Two leaning skids under a cargo drone spread apart when it lands hard, and this part holds them together. It runs level between two legs whose axes are 431.7 mm apart at that height. A socket on each leg has a 19.35 mm bore, open from 20 to 58 mm from the leg's axis, with a 4.5 mm cross hole 42 mm from that axis, parallel to the one at the other end. Allow for 470 N along the part, either way, outdoors in wet grass and grit. The yearly need is 200.

With only 470 N along its length, a straight tube is enough. I saw it from 19.05 × 1.5 mm 6061-T6, which slides into the sockets with 0.3 mm of play, and anodise it against the wet.

It is 392 mm long, so it reaches the sockets' floors and has about 38 mm inside each. One 4.5 mm hole through both walls at each end, 347.7 mm apart, takes an M4 bolt. The bolt bears on the walls with 470/(2 × 4 × 1.5) = 39 MPa. Buckling is remote: with pinned ends over the full length, the tube holds about 14 kN.

The part in CadQuery (millimetres):

```python
"""Brace."""

import math
import cadquery as cq

SKID_D = 25.4
SKID_X, SKID_LEAN = 286, 12.7
BRACE_D, BRACE_WALL, BRACE_Z, BRACE_GAP, BRACE_BOLT = 19.05, 1.5, 324, 20, 42
BRACE_HOLE_D = 4.5
SIDES = (-1, 1)

# where the leaning leg passes the brace's height
TEE_X = SKID_X - (BRACE_Z - SKID_D / 2) * math.tan(math.radians(SKID_LEAN))
BRACE_HALF = round(TEE_X) - BRACE_GAP
BRACE_HOLES = [(s * (TEE_X - BRACE_BOLT), 0) for s in SIDES]

tube = (
    cq.Workplane("YZ", origin=(-BRACE_HALF, 0, 0))
    .circle(BRACE_D / 2)
    .circle(BRACE_D / 2 - BRACE_WALL)
    .extrude(2 * BRACE_HALF)
)
drills = (
    cq.Workplane("XY")
    .pushPoints(BRACE_HOLES)
    .circle(BRACE_HOLE_D / 2)
    .extrude(BRACE_D, both=True)
)

result = tube.cut(drills)
```
